Bearing wanted for the outer end of a layshaft in a small toy gearbox. There are two in each toy, 100,000 a year.

The shaft's end is 2 mm across and turns at 312 rpm in ordinary driving with about 5 N on this bearing; a stalled motor raises that to 17 N for a few seconds. The bearing sits in a 4 mm hole in a 0.8 mm steel plate. Measured from the plate's inner face, the shaft ends 2.0 mm outward, and the hull's wall is 2.9 mm outward. On the inner side a gear turns with the end face of its 4 mm hub 1.15 mm away, and its teeth, 7.3 mm across, begin 0.3 mm behind that face; it may drift against the bearing and must not rub on the steel. Leave it about 0.25 mm of end play. There's a little grease and household dust.

At 5 N and 312 rpm the duty is light: over a 2 x 2.3 mm bearing area that is 1.1 MPa at 0.03 m/s. Moulded acetal runs at that with hardly any grease, so a sintered bush would be money wasted.

The plate is only 0.8 mm thick, too short to bear a shaft. The barrel therefore goes on through it and ends 2 mm from the inner face, level with the shaft's end and 0.9 mm short of the hull. It is 4.06 mm across for a light press in the 4 mm hole, with a tapered tip to start it. The bore is 2.12 mm.

A flange 5.4 mm across and 0.9 mm thick lies on the plate's inner face. It takes the gear's end thrust and leaves the 0.25 mm of play. The gear can only push the bush further home, so it needs no other fixing. The bore has a small lead-in on the flange side, where the shaft enters.

The part in CadQuery (millimetres):

```python
"""Layshaft bush. In the steel plate; its flange takes the gear's thrust."""

import cadquery as cq

GEAR_BORE = 2.12
LAY_BUSH_D, LAY_BUSH_L, LAY_FLANGE_D, LAY_FLANGE_T = 4, 2, 5.4, 0.9


def turned(*corners):
    """A profile of corners (radius, z), revolved about z."""
    return cq.Workplane("XZ").polyline(corners).close().revolve(360, (0, 0), (0, 1))


bore = GEAR_BORE
d = LAY_BUSH_D
length = LAY_BUSH_L

r, seat, flange = bore / 2, d / 2 + 0.03, (d + LAY_FLANGE_D - LAY_BUSH_D) / 2
bush = turned(
    (r + 0.2, -LAY_FLANGE_T),
    (flange, -LAY_FLANGE_T),
    (flange, 0),
    (seat, 0),
    (seat, length - 0.5),
    (seat - 0.15, length),
    (r, length),
    (r, 0.3 - LAY_FLANGE_T),
)

result = bush
```
